A small motor turns the laser head of a robot vacuum at 300 rpm through an endless round belt of polyurethane, 1.5 mm thick; this is the pulley on the motor. Heights are from the motor's mounting face: the 2 mm shaft has a flat 0.4 mm deep from 3.3 mm up to its end at 7.6, the belt runs at 5.3, a fixed plate ends at 1.8 and a cover begins at 8.3. The head's pulley has a groove floor of 27.3 mm radius, 45 mm away, and the ratio should be about 6 to 1. The head takes 3 mN m, at most 10, and the motor is rated at 0.6 mN m. Quiet running matters, and 60,000 are needed a year.

For a ratio near 6 the groove floor has a radius of 4 mm. At the belt's middle that gives 28.05 / 4.75 = 5.9 to 1, so the motor turns at about 1,770 rpm and gives 0.6 × 5.9 = 3.5 mN m before losses, just above the 3 needed.

The pulley is injection moulded in acetal. Two slides form the groove, which is 1.7 mm wide for the 1.5 mm belt, with flanges 1.2 mm high to keep the belt on. The belt wraps about 118 degrees of it and pulls at most 10 / 28 = 0.36 N, so a plain groove will do.

The bore copies the shaft and its flat, 0.04 mm tighter, so it is pressed on and cannot slip round. A chamfer leads it in on the round side; on the flat side the bevel of the shaft's end does that. The pulley is 4 mm high and comes to rest where the flat begins, which puts the groove at 3.3 + 2 = 5.3 mm, the belt's height, without a gauge. A chamfer round the flat side too would take away the seat there: the pulley would go at least 0.3 mm too far and the groove would lie at 5.0 instead of 5.3, while the belt has only 0.1 mm of play on each side. So the bore's flat runs square down to the lower face.

CAD program (build123d, mm):

```python
"""Scanner pulley. z = 0 is the middle of the groove, 5.3 mm above the motor's mounting face; the motor lies toward -z."""

import math
from build123d import *

DRAFT = 0.7
PRESS = 0.04
LEAD_IN = 0.4  # chamfer at the mouth of a fit
MOTOR_PULLEY_R = 4
BELT_D = 1.5


def tan(a):
    return math.tan(math.radians(a))


def sketch(outline, grow=0.0):
    with BuildSketch() as plan:
        if isinstance(outline, list):
            Polygon(*outline, align=None)
        else:
            add(outline)
        if grow:
            offset(amount=grow, kind=Kind.INTERSECTION)
    return plan.sketch


def rise(outline, z0, z1, taper=DRAFT, grow=0.0):
    with BuildPart() as body:
        extrude(sketch(outline, grow), abs(z1 - z0), dir=(0, 0, 1))
        if taper:
            draft([f for f in body.faces() if abs(f.normal_at().Z) < 0.5], Plane.XY, taper)
        if z1 < z0:
            mirror(about=Plane.XY, mode=Mode.REPLACE)
    return Pos(0, 0, z0) * body.part


def turned(profile, a0=0, a1=360):
    """A profile of (r, z) about z, from one azimuth to another."""
    with BuildPart() as body:
        with BuildSketch(Plane.XZ.rotated((0, 0, a0 - 90))):
            add(sketch(profile))
        revolve(axis=Axis.Z, revolution_arc=a1 - a0)
    return body.part


def post(x, y, d, z0, z1, taper=DRAFT):
    return Pos(x, y) * turned([(0, z0), (d / 2, z0), (d / 2 - abs(z1 - z0) * tan(taper), z1), (0, z1)])


def lead_in(x, y, d, z, way, size=LEAD_IN):
    """The chamfer of a hole whose mouth lies at z and faces up (1) or down (-1)."""
    return post(x, y, d + 2 * size + 0.2, z + 0.1 * way, z - (size + 0.1) * way, 45)


def cut(*shapes):
    add(list(shapes), mode=Mode.SUBTRACT)


def one_flat(d):
    """Section of a motor's shaft where it drives."""
    with BuildSketch() as plan:
        Circle(d / 2)
        with Locations((d - 0.4, 0)):
            Rectangle(d, d, mode=Mode.SUBTRACT)
    return plan.sketch


r, half = MOTOR_PULLEY_R, BELT_D / 2 + 0.1
flat = (2 - PRESS) / 2 - 0.4  # the bore's flat side; it has no chamfer, as the pulley rests there on the step of the shaft
with BuildPart() as pulley:
    add(turned([(0, -2), (r + 1.1, -2), (r + 1.2, -half - 0.1), (r, -half), (r, half), (r + 1.2, half + 0.1), (r + 1.1, 2), (0, 2)]))
    cut(rise(one_flat(2 - PRESS), -3, 3, 0), lead_in(0, 0, 2, -2, -1, 0.3) - rise([(flat, -2), (2, -2), (2, 2), (flat, 2)], -3, 0, 0))

result = pulley.part
```
